- The driven gear of a hip or knee in a powered leg; 40 a year.
- Mates with an 18-tooth pinion, module 2, 20° pressure angle, at 72 mm between centres. Reduction 3:1.
- Datum: the mounting face on the next link, which is flat and has eight M6 threads on a 70 mm circle.
- An axle passes through the middle. Its 44 mm pilot centres the wheel, and its 82 mm flange, 3 mm thick, presses on the wheel's other side.
- M6 cap screws pass through flange and wheel into the link, with heads 10 mm across and 6 high.
- A fixed lid lies 17 mm from the datum.
- Torque: 170 N m at peak, swinging back and forth through about 110°.
- Grease lubrication, no oil bath.

Ratio and centre distance give 54 teeth and a tip diameter of 112 mm. At peak the teeth push with 170 N m / 54 mm = about 3.15 kN, always over the same part of the rim, so I take a case-hardening steel: turned, hobbed and hardened, with bore and seats ground afterwards.

The teeth are 16 mm wide and stay 1 mm clear of the lid. Only a 4 mm web is needed at the mounting face, because flange and link clamp it from both sides. The rim is hollowed to 92 mm, so flange and screw heads sit inside the gear's width instead of beside it. The heads keep 6 mm of air to the rim, and 5.5 mm of steel remains under the teeth.

Torque passes by friction: eight screws at 10 kN and 0.15 hold 420 N m.

The model, in CadQuery:

```python
"""Wheel. The link's mounting face, the datum, is at z = 3; the lid lies toward -Z."""

import math
import cadquery as cq

CLEAR = {3: 3.4, 4: 4.5, 5: 5.5, 6: 6.6, 8: 9}
LEAD_IN = 0.5
TONGUE_IN = 3
MODULE = 2
WHEEL_TEETH = 54
BACKLASH = 0.08
WHEEL_IN, WHEEL_WEB, WHEEL_BORE, WHEEL_RIM = -13, -1, 44, 92
WHEEL_PCD, WHEEL_SCREWS = 70, 8


def polar(r, angle):
    return r * math.cos(math.radians(angle)), r * math.sin(math.radians(angle))


def gear_outline(plane, teeth):
    """Involute teeth of 20 degrees, the first on +X; the hob's root fillets are left out"""
    pitch_r, pressure = MODULE * teeth / 2, math.radians(20)
    base, tip, root = pitch_r * math.cos(pressure), pitch_r + MODULE, pitch_r - 1.25 * MODULE
    involute = lambda a: math.tan(a) - a
    half = lambda r: math.degrees((math.pi * MODULE / 2 - BACKLASH) / 2 / pitch_r + involute(pressure) - involute(math.acos(base / r)))
    middle = (root + tip) / 2
    sketch = plane.moveTo(*polar(root, -half(root)))
    for k in range(teeth):
        a = k * 360 / teeth
        if k:
            sketch = sketch.lineTo(*polar(root, a - half(root)))
        sketch = (
            sketch.threePointArc(polar(middle, a - half(middle)), polar(tip, a - half(tip)))
            .lineTo(*polar(tip, a + half(tip)))
            .threePointArc(polar(middle, a + half(middle)), polar(root, a + half(root)))
        )
    return sketch.close()


def wheel_profile():
    rim, bore = WHEEL_RIM / 2, WHEEL_BORE / 2
    return [(0, WHEEL_IN), (0, TONGUE_IN), (bore, TONGUE_IN), (bore, WHEEL_WEB + LEAD_IN), (bore + LEAD_IN, WHEEL_WEB),
            (rim - 1, WHEEL_WEB), (rim, WHEEL_WEB - 1), (rim, WHEEL_IN)]


wheel = gear_outline(cq.Workplane("XY", origin=(0, 0, WHEEL_IN)), WHEEL_TEETH).extrude(TONGUE_IN - WHEEL_IN)
wheel = wheel.cut(cq.Workplane("XZ").polyline(wheel_profile()).close().revolve(360, (0, 0), (0, 1)))
screws = (
    cq.Workplane("XY", origin=(0, 0, TONGUE_IN))
    .polarArray(WHEEL_PCD / 2, 0, 360, WHEEL_SCREWS)
    .circle(CLEAR[6] / 2)
    .extrude(WHEEL_WEB - TONGUE_IN)
)

result = wheel.cut(screws)
```
